A small stand holds sheet-metal shells under a laser head. Its four legs are yours. They stand on a 10 mm steel plate at the corners of a 246 × 224 mm rectangle. Two rails of 30 × 10 mm flat steel lie flat on top, each centred over two legs, with their undersides 800 mm above the plate. A shelf is welded between the legs at 530 mm.

The shell weighs a few kilos. The real load is an operator leaning on the top with some 300 N sideways, and the top shouldn't give by more than 2 mm. Hot spatter falls on everything. 240 legs a year.

Take the leaning operator first: 300 N over four legs is 75 N each. Even as a free cantilever 800 mm tall, a 33.7 × 3.2 mm pipe bends by 1.7 mm and sees 28 N/mm². The shelf stiffens it further, so this common pipe is enough.

A round leg also suits the top joint. Its 27.3 mm bore is covered by the 30 mm rail, so the rail closes the pipe and the weld has an edge to run along.

The leg is sawn square to 800 mm from S235 pipe and welded at both ends. That seals it, so a 4 mm vent goes through the wall 40 mm above the foot, to let hot air out while the last weld is made. Thick-walled steel doesn't mind spatter.

The model, in build123d:

```python
"""Stand post."""

from collections import namedtuple
from math import acos, atan2, cos, degrees, dist, pi, radians, sin, tan
from build123d import *

def polar(r, angle, about=(0, 0)):
    return (about[0] + r * cos(radians(angle)), about[1] + r * sin(radians(angle)))


ACROSS = {"X": (0, 1, 2), "Y": (1, 0, 2), "Z": (2, 0, 1)}


def spot(side, level, point=(0, 0)):
    place = dict(zip(ACROSS[side[-1]], (level, *point)))
    return Vector(place[0], place[1], place[2])


def sign(side):
    return -1 if side[0] == "-" else 1


def on(side, level, point=(0, 0), turn=0):
    """The place whose z points to that side."""
    return Plane(spot(side, level, point), spot(side, 0, (1, 0)), spot(side, sign(side))).location * Rot(0, 0, turn)


def corners(*points):
    """The outline of a polygon (u, v, corner radius)."""
    circles = []
    for a, b, c in zip(points[-1:] + points[:-1], points, points[1:] + points[:1]):
        before, after = atan2(b[1] - a[1], b[0] - a[0]), atan2(c[1] - b[1], c[0] - b[0])
        bend = (after - before + pi) % (2 * pi) - pi
        r = b[2] if bend > 0 else -b[2]
        circles.append((*polar(r / cos(bend / 2), degrees(before + bend / 2) + 90, b), r))
    return circles


def outline(circles, side="Z", level=0):
    if len(circles) == 1:
        return Wire.make_circle(circles[0][2], Plane(on(side[-1], level, circles[0][:2])))
    normals = [degrees(atan2(b[1] - a[1], b[0] - a[0]) - acos((a[2] - b[2]) / dist(a[:2], b[:2]))) for a, b in zip(circles, circles[1:] + circles[:1])]
    edges = []
    for k, (a, b) in enumerate(zip(circles, circles[1:] + circles[:1])):
        sweep = (normals[k] - normals[k - 1]) % (360 if a[2] > 0 else -360)
        arc = [spot(side, level, polar(a[2], normals[k - 1] + sweep * f, a)) for f in (0, 0.5, 1)]
        if a[2]:
            edges.append(Edge.make_three_point_arc(*arc))
        edges.append(Edge.make_line(arc[2], spot(side, level, polar(b[2], normals[k], b))))
    return Wire(edges)


def sketch(circles, side="Z", level=0):
    return Face(outline(circles, side, level))


def prism(side, circles, start, end):
    return Solid.extrude(sketch(circles, side, start), spot(side, end - start))


def section(points):
    return Face(Wire.make_polygon([(r, 0, z) for r, z in points]))


def spun(points, at=Location()):
    """A body of revolution from (r, z), or from (r, z, corner radius)."""
    face = sketch(corners(*points), "Y") if len(points[0]) == 3 else section(points)
    return Solid.revolve(face, 360, Axis.Z).moved(at)


Cut = namedtuple("Cut", "kind name side level at d depth more", defaults=(0, 0, 0))


def drilled(name, side, level, points, d, depth):
    return [Cut("drill", name, side, level, points, d, depth)]


def lead_in(cut):
    return 1 if cut.d > 60 else 0.5


def pilot(cut):
    """Diameter and depth of the drill that makes a hole, or goes before its tap or reamer."""
    return {"drill": (cut.d, cut.depth), "ream": (cut.d - 0.2, cut.depth + 1), "tap": (round(cut.d - cut.more + 0.01, 1), cut.depth + 3 * cut.more)}[cut.kind]


def drill_point(d):
    return d / 2 / tan(radians(70))


def removed(cut):
    """The bodies that a feature takes away."""
    out = sign(cut.side)
    if cut.kind == "face":
        return [prism(cut.side, cut.at, cut.level, cut.level + out * cut.depth)]
    if cut.kind == "pocket":
        return [prism(cut.side, cut.at, cut.level, cut.level - out * cut.depth)]
    r = cut.d / 2
    if cut.kind in ("bore", "seat"):
        mouth = [(r, -lead_in(cut)), (r + lead_in(cut), 0)] if cut.kind == "seat" else [(r, 0)]
        points = [(0, -cut.depth), (r, -cut.depth), *mouth]
    else:
        d, deep = pilot(cut)
        points = [(0, -deep - drill_point(d)), (d / 2, -deep)] + ([] if cut.kind == "drill" else [(d / 2, -cut.depth), (r, -cut.depth)]) + [(r, 0)]
    tool = spun(points + [(0, 0)])
    return [tool.moved(on(cut.side, cut.level, point)) for point in cut.at]


def machine(cuts):
    """Takes the features off the piece that is being built."""
    for faces in (True, False):
        if bodies := [body for cut in cuts if (cut.kind == "face") == faces for body in removed(cut)]:
            add(bodies, mode=Mode.SUBTRACT, clean=False)


POST_D = 33.7
POST_WALL = 3.2
POST_LENGTH = 800
POST_VENT = drilled("vent", "+Y", POST_D / 2, [(0, 40)], 4, 6)

with BuildPart() as post:
    with BuildSketch():
        Circle(POST_D / 2)
        Circle(POST_D / 2 - POST_WALL, mode=Mode.SUBTRACT)
    extrude(amount=POST_LENGTH)
    machine(POST_VENT)

result = post.part
```
